We need the metal body of a seven-pole plug, used in spray and oil. Heights run rearward from the mating face.

- Receptacle: takes a 17 mm nose. Its rim reaches 13.5, its key needs a 2.4 slot to there, and a 16 x 20 x 1.5 gasket seals on the rim.
- Coupling ring: comes on from behind. Its lip, 19.2 bore and 2.9 long, pulls us forward at 15.5 with 440 N and slides back 4.8. Ahead of the lip it clears 21.
- Backshell: 3/4-20 UNEF from 23.2 to 30.7, then a 17.2 bore from 32.5. It stops on our end at 35.5. A 15.5 x 1 O-ring seals there.
- Insert, from behind: 13.8 across, with a 12.6 boss 3 long in front and a 2.2 key. Its stack ends at 31, under a ring of 0.8 spring wire.
- Earth spring: presses a 14 bore at 28 to 31.

Yearly need: 20,000.

Everything but the key slot is round, so I turn the barrel from C360 brass, mill the slot and nickel plate it. The 14 mm bore leaves 1.5 mm of wall in the nose and 1 mm under the gasket. A lip of 12.8 bore, 3 mm high, stops the insert's shoulder in front.

The slot runs to 14.4 with 0.8 corners, so it is full width to 13.6, just past the rim. A 1.6 mm groove behind the nose keeps the gasket captive against the flange. The flange is 20.6 across and 1 mm thick, and shears at 440 / (π x 19 x 1) = 7 MPa.

Behind it, a 19 mm journal guides the ring. The neck's floor is 2.1 mm long, too short for the ring's lip to reach, and bevels at both ends let the lip ride across.

The O-ring's groove is 15.6 across, which leaves 0.8 mm for a 1 mm cord. The wire's groove is 14.8 by 0.9, half a wire deep. A 0.6 bevel at the rear closes wire and earth spring on their way in.

The model, in build123d:

```python
"""Barrel."""

from build123d import *

BODY_D = 19.05
EDGE = 0.3
PLAY = 0.1
BARREL_L = 35.5
NOSE_D = 17  # EN 175201-804 plug nose
FLANGE_D, FLANGE_Z, FLANGE_T = 20.6, 14.5, 1  # the front seal is squeezed within the 13.5 that a size 14S nose enters
SLOT_W = 2.4
SLOT_L, SLOT_ROUND = FLANGE_Z - PLAY, 0.8  # full width past the receptacle's rim
JOURNAL_D, JOURNAL_TOP, JOURNAL_EDGE = 19, 19.3, 0.4
NECK_D, NECK_TOP = 17.2, 21.4
BODY_THREAD_TOP = 30.5
LAND_D = 17.2  # the body seal's bore, under the thread's core so that the O-ring passes unharmed
PILOT_D = LAND_D - PLAY
BARREL_BORE, LIP_BORE, LIP_H = 14, 12.8, 3
BORE_LEAD = 0.6  # closes the earth spring and the retaining ring on their way in
FRONT_SEAL_ID = 16
FRONT_GROOVE_W = 1.6
BODY_GROOVE_D, BODY_GROOVE_W, BODY_GROOVE_Z = 15.6, 1.3, 33.4
CLIP_GROOVE_D, CLIP_GROOVE_W = 14.8, 0.9  # half the wire deep, as in DIN 7993
INSERT_L = 25
CAP_T = 3
END_PLAY = 0.1
RIM_H = 3
CLIP_GROOVE_Z = INSERT_L + CAP_T + RIM_H + END_PLAY


def half_section(*corners):
    """Half the section of a round piece, from (diameter, height) corners."""
    return Polygon(*[(d / 2, z) for d, z in corners], align=None)


def corner(sketch, d, z):
    return sketch.vertices().sort_by_distance((d / 2, z, 0))[0]


lead = (BODY_D - NECK_D) / 2
with BuildPart() as barrel:
    with BuildSketch(Plane.XZ) as section:
        half_section(
            (LIP_BORE, 0), (NOSE_D, 0), (NOSE_D, FLANGE_Z), (FLANGE_D, FLANGE_Z), (FLANGE_D, FLANGE_Z + FLANGE_T),
            (JOURNAL_D, FLANGE_Z + FLANGE_T), (JOURNAL_D, JOURNAL_TOP), (NECK_D, JOURNAL_TOP), (NECK_D, NECK_TOP),
            (BODY_D, NECK_TOP + lead), (BODY_D, BODY_THREAD_TOP - (BODY_D - PILOT_D) / 2), (PILOT_D, BODY_THREAD_TOP),
            (PILOT_D, BARREL_L), (BARREL_BORE, BARREL_L), (BARREL_BORE, LIP_H), (LIP_BORE, LIP_H))
        chamfer([corner(section, NOSE_D, 0), corner(section, PILOT_D, BARREL_L)], EDGE)
        chamfer(corner(section, JOURNAL_D, JOURNAL_TOP), JOURNAL_EDGE)
        chamfer(corner(section, BARREL_BORE, BARREL_L), BORE_LEAD)
        # Grooves for the two seals and the retaining ring
        for d0, d1, z, w in ((FRONT_SEAL_ID, NOSE_D, FLANGE_Z - FRONT_GROOVE_W, FRONT_GROOVE_W),
                             (BODY_GROOVE_D, PILOT_D, BODY_GROOVE_Z, BODY_GROOVE_W),
                             (BARREL_BORE, CLIP_GROOVE_D, CLIP_GROOVE_Z, CLIP_GROOVE_W)):
            with Locations((d0 / 2, z)):
                Rectangle((d1 - d0) / 2, w, align=Align.MIN, mode=Mode.SUBTRACT)
    revolve(axis=Axis.Z)
    with BuildSketch(Plane.YZ):
        RectangleRounded(SLOT_W, 2 * SLOT_L, SLOT_ROUND)
    extrude(amount=NOSE_D, mode=Mode.SUBTRACT)

result = barrel.part
```
